One piece must carry the rear ends of three level arbors in a wind-up toy, both bearings of an upright shaft, and the mainspring's tail; 50,000 are needed a year. Heights are from the lowest arbor's axis, depths from the front face of a 0.5 mm front plate. The arbors' journals are 3.1 mm at height 0 and 1.5 mm at 10.8 and 18.4, with shoulders up to 10.4 deep; wheels reach 19 mm across. The upright shaft stands 9.0 deep, with a 1.2 mm pivot at height 21.3 and a 2.0 mm journal at 25.7, and a pinion 5.3 across and 3.5 long between them. The front plate offers 5.4 mm wide slots at its top and bottom edges, 37 mm apart, and 1.3 mm notches 4.85 either side of centre at the bottom. The spring's 5 mm strip, 2.2 at its waist, is anchored 9.2 left, 7.2 down and 4.0 deep, and pulls with 31 N.

Bearings at the rear and the top, and a front plate that takes hold only at its top and bottom edges, suggest a U open at the sides. I stamp it in a progressive die from 0.6 mm quarter-hard DC01, 12 mm wide, and nickel plate it.

The rear wall has the pivot holes and a 0.8 mm drawn collar, which lengthens the arbor's bearing to 1.4 mm. Two shallow ribs stiffen it. A tab bent in from the wall is the upright shaft's lower bearing, and its window gives the pinion room. Over the window the top flange's bend runs on for 70°, to back the upper bearing. Both shaft holes are drilled in line after bending.

The spring's tail goes edgewise into a forked ear and lies under its barbs. At 31 N the ear sees 31 × 4.4/(7 × 0.6²/6) = 325 MPa, too much for annealed sheet. Lugs 5.3 mm wide bend over the front plate, and two tenons pass the spring's pull into its notches.

The model, in FreeCAD:

```python
"""Frame. Rear wall, two flanges with lugs, the spring's ear and the step bearing. closed: the lugs are bent over."""

import FreeCAD as App
import Part
from FreeCAD import Vector
from math import cos, radians, sin

SPUR_MODULE = 0.4
GREAT_TEETH, INTER_TEETH, PINION_TEETH = 46, 30, 8
INTER_Z = SPUR_MODULE * (GREAT_TEETH + PINION_TEETH) / 2
CROWN_Z = INTER_Z + SPUR_MODULE * (INTER_TEETH + PINION_TEETH) / 2
SHAFT_Y = 9.0
FRAME_T, SHEET, BEND_R = 0.6, 0.5, 0.3
FRAME_MID_R, FRAME_OUT_R = BEND_R + FRAME_T / 2, BEND_R + FRAME_T
FRAME_W, FRAME_DEPTH, FRAME_TOP, FRAME_BOTTOM = 12.0, 11.1, 26.0, -11.0
WALL_Y = FRAME_DEPTH - FRAME_T
LUG_W, LUG_L, LUG_ANGLE, LUG_CORNER = 5.3, 1.7, 100, 0.8
LUG_SLOT_W, LUG_SLOT_L = 2.4, 0.8
TENON_X, TENON_W, TENON_L = 4.85, 1.1, 0.45  # at the bottom corners, they pass the spring's pull into the front plate
WINDOW_W = 5.2
BROW_ANGLE = 70  # the flange's bend runs on over the window, and backs the weight shaft's top bearing
STEP_W, STEP_TOP, STEP_NOSE, STEP_CORNER = 3.8, 21.6, 1.7, 1.2  # the weight shaft's lower bearing
RELIEF = 0.3
RIB_X, RIB_W, RIB_H, RIB_END = 4.0, 0.8, 0.25, 2.2  # on the rear wall
COLLAR_H = 0.8  # the arbor's rear bearing
PIVOT_HOLE, SHAFT_HOLE, STEP_HOLE, ARBOR_HOLE = 1.6, 2.1, 1.3, 3.2
EAR_ANGLE, EAR_L, EAR_W, EAR_ROOT, EAR_CORNER, PRONG_R = 55, 5.1, 7.0, 0.7, 0.3, 0.9  # a fork that holds the spring's tail
FORK_W, FORK_ROOT = 2.7, 1.8
FORK_MOUTH, BARB_L = 1.4, 0.9  # the tail's waist goes in edgewise, and lies under the barbs
LIP_END = 9.6  # the fork's root runs on as a lip, and stiffens the flange's edge
SPRING_Y, SPRING_W = 1.5, 5.0


def polar(r, angle):
    return Vector(r * cos(radians(angle)), r * sin(radians(angle)), 0)


def strip(start, heading, moves, t=SHEET):
    """The section of a bent strip. moves: a straight length, or (degrees to the left, radius of the middle line)."""
    at, sides = Vector(start[0], start[1], 0), ([], [])
    for move in moves:
        if isinstance(move, tuple):
            turn, r = move
            left = 90 if turn > 0 else -90
            centre = at + polar(r, heading + left)
            stations = [(centre - polar(r, heading + turn * f + left), heading + turn * f) for f in (0, 0.5, 1)]
        else:
            stations = [(at, heading), (at + polar(move, heading), heading)]
        for edges, side in zip(sides, (90, -90)):
            points = [p + polar(t / 2, h + side) for p, h in stations]
            edges.append(Part.Arc(*points) if len(points) == 3 else Part.LineSegment(*points))
        at, heading = stations[-1]
    ends = [Part.LineSegment(sides[0][0].StartPoint, sides[1][0].StartPoint),
            Part.LineSegment(sides[0][-1].EndPoint, sides[1][-1].EndPoint)]
    outline = [ends[0], *sides[0], ends[1], *sides[1][::-1]]
    return Part.Face(Part.Wire([curve.toShape() for curve in outline]))


def developed(moves):
    """The length of such a strip's middle line."""
    return sum(radians(abs(m[0])) * m[1] if isinstance(m, tuple) else m for m in moves)


def across(section, width):
    """A section (y, z), extruded to both sides of the middle."""
    section.Placement = App.Placement(Vector(-width / 2, 0, 0), App.Rotation(Vector(1, 1, 1), 120))
    return section.extrude(Vector(width, 0, 0))


def rounded_rectangle(w, h, r, z):
    arcs = []
    for k, (x, y) in enumerate(((1, 1), (-1, 1), (-1, -1), (1, -1))):
        circle = Part.Circle(Vector(x * (w / 2 - r), y * (h / 2 - r), z), Vector(0, 0, 1), r)
        arcs.append(Part.ArcOfCircle(circle, radians(90 * k), radians(90 * (k + 1))))
    edges = []
    for arc, following in zip(arcs, arcs[1:] + arcs[:1]):
        edges += [arc.toShape(), Part.LineSegment(arc.EndPoint, following.StartPoint).toShape()]
    return Part.Wire(edges)


LUG_MOVES = [SHEET, (LUG_ANGLE, FRAME_MID_R), LUG_L]
SPRING_MIDDLE = SPRING_Y + SPRING_W / 2
EAR_FRONT = SPRING_MIDDLE - EAR_W / 2
EAR_START = Vector(-FRAME_W / 2, FRAME_BOTTOM + FRAME_OUT_R, 0) + polar(FRAME_OUT_R, 270 - EAR_ANGLE)  # on its outer face, as (x, z)
FRAME_MIDDLE, FRAME_H = (FRAME_TOP + FRAME_BOTTOM) / 2, FRAME_TOP - FRAME_BOTTOM
RIB_L = FRAME_H - 2 * RIB_END


def fork_side():
    """One prong, from the fork's root round its tip: (along the ear, from its middle, corner radius)."""
    barb = EAR_L - BARB_L
    return [(FORK_ROOT, FORK_W / 2, PRONG_R), (barb, FORK_W / 2, EAR_CORNER), (barb, FORK_MOUTH / 2, EAR_CORNER),
            (EAR_L, FORK_MOUTH / 2, EAR_CORNER), (EAR_L, EAR_W / 2, PRONG_R)]


closed = True

flange = FRAME_DEPTH - FRAME_OUT_R - SHEET
lug = across(strip((SHEET, (FRAME_H - FRAME_T) / 2), 180, LUG_MOVES if closed else [developed(LUG_MOVES)], FRAME_T), LUG_W)
tip = min(lug.Faces, key=lambda f: f.CenterOfMass.z if closed else f.CenterOfMass.y)
lug = lug.makeFillet(LUG_CORNER, sorted(tip.Edges, key=lambda e: e.Length)[:2])
lug = lug.cut(Part.makeBox(LUG_SLOT_W, LUG_SLOT_L, 2.2 * FRAME_T,
                           Vector(-LUG_SLOT_W / 2, -LUG_SLOT_L, FRAME_H / 2 - 1.1 * FRAME_T)))

frame = across(strip((SHEET, FRAME_BOTTOM + FRAME_T / 2), 0,
                     [flange, (90, FRAME_MID_R), FRAME_H - 2 * FRAME_OUT_R, (90, FRAME_MID_R), flange], FRAME_T), FRAME_W)
lugs = [lug.translated(Vector(0, 0, FRAME_MIDDLE)),
        lug.rotated(Vector(0, 0, 0), Vector(0, 1, 0), 180).translated(Vector(0, 0, FRAME_MIDDLE))]
tenons = [Part.makeBox(TENON_W, TENON_L, FRAME_T, Vector(x - TENON_W / 2, SHEET - TENON_L, FRAME_BOTTOM))
          for x in (-TENON_X, TENON_X)]
frame = frame.multiFuse(lugs + tenons)

# Two ribs, pressed inward.
rib = Part.makeLoft([rounded_rectangle(RIB_W + 2 * RIB_H, RIB_L + 2 * RIB_H, RIB_H + RIB_W * 0.4, 0),
                     rounded_rectangle(RIB_W, RIB_L, RIB_W * 0.4, RIB_H)], True, True)
rib.rotate(Vector(0, 0, 0), Vector(1, 0, 0), 90)
for x in (-RIB_X, RIB_X):
    frame = frame.fuse(rib.translated(Vector(x, WALL_Y, FRAME_MIDDLE)))
    frame = frame.cut(rib.translated(Vector(x, FRAME_DEPTH, FRAME_MIDDLE)))

# The window, the brow over it, and the step that is bent in from it.
step_root = STEP_TOP - FRAME_OUT_R
bend = Vector(WALL_Y - BEND_R, FRAME_TOP - FRAME_OUT_R, 0)
brow_end = bend + polar(2 * FRAME_OUT_R, 90 - BROW_ANGLE)
window = Part.makePolygon([bend, brow_end, Vector(brow_end.x, step_root - RELIEF, 0),
                           Vector(bend.x, step_root - RELIEF, 0), bend])
frame = frame.cut(across(Part.Face(window), WINDOW_W))
step = across(strip((WALL_Y + FRAME_T / 2, step_root - RELIEF), 90,
                    [RELIEF, (90, FRAME_MID_R), WALL_Y - BEND_R - SHAFT_Y + STEP_NOSE], FRAME_T), STEP_W)
nose = [e for e in step.Edges
        if abs(e.CenterOfMass.y - SHAFT_Y + STEP_NOSE) < 0.01 and abs(e.BoundBox.ZLength - FRAME_T) < 0.01]
frame = frame.fuse(step.makeFillet(STEP_CORNER, nose))
for z, hole in ((step_root, STEP_HOLE), (STEP_TOP, SHAFT_HOLE)):
    frame = frame.cut(Part.makeCylinder(hole / 2, FRAME_H, Vector(0, SHAFT_Y, z)))

# The forked ear, on a lip.
lip = strip((-FRAME_W / 2, FRAME_BOTTOM + FRAME_T / 2), 180, [(-EAR_ANGLE, FRAME_MID_R), EAR_ROOT], FRAME_T)
lip.Placement = App.Placement(Vector(0, EAR_FRONT, 0), App.Rotation(Vector(1, 0, 0), 90))
lip = lip.extrude(Vector(0, LIP_END - EAR_FRONT, 0))
along = polar(1, 180 - EAR_ANGLE)
side = [(x, y) for x, y, r in fork_side()] + [(EAR_ROOT, EAR_W / 2)]
points = [Vector(x, y, 0) for x, y in side] + [Vector(x, -y, 0) for x, y in reversed(side)]
fork = Part.Face(Part.makePolygon(points + points[:1])).extrude(Vector(0, 0, FRAME_T))
for x, y, r in fork_side():
    corners = [e for e in fork.Edges
               if any(e.CenterOfMass.distanceToPoint(Vector(x, s * y, FRAME_T / 2)) < 0.01 for s in (1, -1))]
    fork = fork.makeFillet(r, corners)
fork.Placement = App.Placement(
    Vector(EAR_START.x, SPRING_MIDDLE, EAR_START.y),
    App.Rotation(Vector(along.x, 0, along.y), Vector(0, -1, 0), Vector(along.y, 0, -along.x), "XZY"))
frame = frame.multiFuse([lip, fork])

# The arbor's collar and the pivot holes.
frame = frame.fuse(Part.makeCylinder((ARBOR_HOLE + FRAME_T) / 2, COLLAR_H, Vector(0, FRAME_DEPTH, 0), Vector(0, 1, 0)))
for z, hole in ((0, ARBOR_HOLE), (INTER_Z, PIVOT_HOLE), (CROWN_Z, PIVOT_HOLE)):
    frame = frame.cut(Part.makeCylinder(hole / 2, FRAME_T + COLLAR_H, Vector(0, WALL_Y, z), Vector(0, 1, 0)))

result = frame.removeSplitter()
Part.show(result)
```
